Design the housing for the outer end of a feed auger. Its self-aligning bearing, 72 mm outside and 23 mm wide, with its own seals on both sides, is already on the shaft when the auger is put between its end plates, so the housing has to go on afterwards from outside. Taking the 6 mm left plate's inner face as zero and inward as positive, the bearing lies at 8 to 31 mm. The plate has an 82.3 mm hole and four M6 threads on a 52 mm radius, and a selected shim, 1 mm nominal, lies on its outer face. The bearing needs 0.3 mm of end play. A 65 mm sealing cap, 8 mm thick, closes the outside. Loads are about 490 N sideways and, if the auger runs backwards, 2.4 kN outward. It works in wet feed; 200 a year.

It goes in through the plate and over the bearing, so it is a sleeve with a flange on its outer end. I turn it from hollow C45 bar: nothing is welded to it, and the seat and the flange's face come out square to each other.

The sleeve is 82 mm outside, to slide through the plate's hole, and 72.02 mm inside, which leaves a 5 mm wall. The bearing can move in that seat. The shoulder is at 7.7 mm, 0.3 mm short of the bearing, which is the end play asked for. It narrows to 65 mm. The bearing's corner is rounded by about 1.1 mm, so it bears from 65 to 69.8 mm, and 2.4 kN of thrust presses on 508 mm² at about 4.7 MPa. The same 65 mm bore takes the sealing cap.

The nose ends at 32 mm, 1 mm past the bearing, with a chamfer to lead it on blind. The flange is 120 mm across and 8 mm thick, with four 6.6 mm holes. Zinc plating protects it.

The part in build123d (millimetres):

```python
"""Tail housing. It goes in through the left plate and over the bearing, once the auger is in the hood."""

import math
from build123d import *

SHIM = 1
END_PLAY = 0.3
END_T = 6
PIVOT_D = 72
PIVOT_W = 23
PIVOT_SHOULDER = 65
PIVOT_AT = (80, 8)
PIVOT_SEAT = PIVOT_D + 0.02
SEAT_D = 120
BELL_D = 82
CAP_T = 8
SEAT_SCREW_R = 52
Z = Vector(0, 0, 1)
CUT = Mode.SUBTRACT
BASE = (Align.CENTER, Align.CENTER, Align.MIN)
CLEAR = {3: 3.4, 4: 4.5, 5: 5.5, 6: 6.6, 8: 9, 10: 11}


def polar(r, angle):
    return (r * math.cos(math.radians(angle)), r * math.sin(math.radians(angle)))


def along(at, axis):
    return Plane(origin=at, z_dir=axis).location


def rods(points, axis, d, length, mode=Mode.ADD):
    with Locations(*[along(p, axis) for p in points]):
        Cylinder(d / 2, length, align=BASE, mode=mode)


def holes(points, axis, d, depth):
    rods(points, axis, d, depth, CUT)


def outline(points, radius=0):
    """A polygon; radius is one for all corners, or a list."""
    radii = radius if isinstance(radius, list) else [radius] * len(points)
    with BuildSketch() as shape:
        with BuildLine():
            Polyline(*points, close=True)
        make_face()
        for point, r in zip(points, radii):
            if r:
                fillet(shape.vertices().sort_by_distance((*point, 0))[0], r)
    return shape.sketch


def turned(points, mode=Mode.ADD):
    """Revolves a half section of (radius, z) about z."""
    revolve(Plane.XZ * outline(points), Axis.Z, mode=mode)


SEAT_SCREWS = [polar(SEAT_SCREW_R, 90 * k) for k in range(4)]
TAIL_AT = (-END_T - SHIM - CAP_T, -END_T - SHIM, PIVOT_AT[1] - END_PLAY, PIVOT_AT[1] + PIVOT_W + 1)  # back, flange face, shoulder and nose

(back, face, shoulder, nose), r, bell, seat, stop = TAIL_AT, SEAT_D / 2, BELL_D / 2, PIVOT_SEAT / 2, PIVOT_SHOULDER / 2
with BuildPart() as housing:
    turned([(stop + 0.5, back), (r - 0.5, back), (r, back + 0.5), (r, face), (bell, face), (bell, nose - 1), (bell - 1, nose), (seat + 1, nose), (seat, nose - 1),
            (seat, shoulder), (stop, shoulder), (stop, back + 0.5)])
    holes([(x, y, back) for x, y in SEAT_SCREWS], Z, CLEAR[6], CAP_T)

result = housing.part
```
